This is the shaft on which an artificial hand turns by half a turn at the wrist. It runs in a bronze bush of 23 mm bore (about 22.97 once pressed in) and 26.46 mm length, whose two end faces take the thrust. Measured from the bush's front end, the hand's flange begins 0.04 mm further on; it has a 23 mm recess, 1 mm deep, with four M2.5 threads at 9 mm radius and a 13 mm passage for wires. Behind the bush there is a space 28 mm across and 5.3 mm deep. A 100 N push on the knuckles bends the joint with 12.3 N m, and 150 are made a year.

The hub must be light, run true and let the wires through. Aluminium 6061-T6 does this: as a tube of 22.93 mm outside and 13 mm bore it sees only about 13 MPa under 12.3 N m, with its screw holes taken off. It is turned, then drilled.

A collar 27 mm across and 2 mm thick bears on the rear of the bush, and the flange bears on its front. The hub is 29.54 mm long, so 26.54 mm remain between collar and flange for a 26.46 mm bush: 0.08 mm of end float. The running play on the diameter is about 0.04 mm.

Four 2.7 mm holes run the whole length at 9 mm radius, for long M2.5 screws into the flange. They leave 1.1 mm of wall on either side. The collar leaves 3.2 mm behind it for the screws' heads, which are 2.5 mm high.

The model, in build123d:

```python
"""Wrist hub. Z runs toward the hand from the collar's rear face; the bush's front end lies at Z = 28.5."""

import math
from build123d import *

WRIST_BORE = 13
RING_X = -39
RECESS_DEPTH = 6
HUB_SCREW_R = 9
HUB_D = 23
HUB_PLAY = 0.07
HUB_COLLAR = (27, 2)
BUSH_FLANGE = 1.5
END_PLAY = 0.04
FLANGE_THICK = 8
HUB_PILOT = 1
BUSH_X = RING_X + RECESS_DEPTH - BUSH_FLANGE
HUB_X = BUSH_X - END_PLAY - HUB_COLLAR[1]
HUB_LENGTH = HUB_PILOT - FLANGE_THICK - HUB_X
ADD = Mode.ADD
CUT = Mode.SUBTRACT


def polar(radius, angle):
    return radius * math.cos(math.radians(angle)), radius * math.sin(math.radians(angle))


def four(radius, first=45):
    return [polar(radius, first + 90 * k) for k in range(4)]


def rounds(d, zs, spots=((0, 0),), mode=ADD, on=Plane.XY):
    with BuildSketch(on.offset(zs[0])) as outline:
        with Locations(*spots):
            Circle(d / 2)
    extrude(outline.sketch, zs[1] - zs[0], dir=on.z_dir, mode=mode)


def holes(d, zs, spots=((0, 0),), on=Plane.XY):
    rounds(d, zs, spots, CUT, on)


def turned(profile, mode=ADD, on=Plane.XY):
    """Revolves the corners (radius, z) about the plane's Z axis."""
    with BuildSketch(Plane(on.origin, on.x_dir, -on.y_dir)) as outline:
        Polygon(*profile, align=None)
    revolve(outline.sketch.faces(), Axis(on.origin, on.z_dir), mode=mode)


def lathe_part(outside, inside=()):
    """A round piece from its outside and its bore, both as corners (radius, z) in rising z."""
    with BuildPart() as piece:
        turned([*outside, *(inside[::-1] or [(0, outside[-1][1]), (0, outside[0][1])])])
    return piece.part


def plain(d, z0, z1, edge):
    """The corners of a cylinder with both edges broken; a negative edge for a bore."""
    return [(d / 2 - edge, z0), (d / 2, z0 + abs(edge)), (d / 2, z1 - abs(edge)), (d / 2 - edge, z1)]


HUB = ([*plain(HUB_COLLAR[0], 0, HUB_COLLAR[1], 0.2), ((HUB_D - HUB_PLAY) / 2, HUB_COLLAR[1]), *plain(HUB_D - HUB_PLAY, 0, HUB_LENGTH, 0.4)[2:]], plain(WRIST_BORE, 0, HUB_LENGTH, -0.3))

with BuildPart() as hub:
    add(lathe_part(*HUB))
    holes(2.7, (0, HUB_LENGTH), four(HUB_SCREW_R))

result = hub.part
```
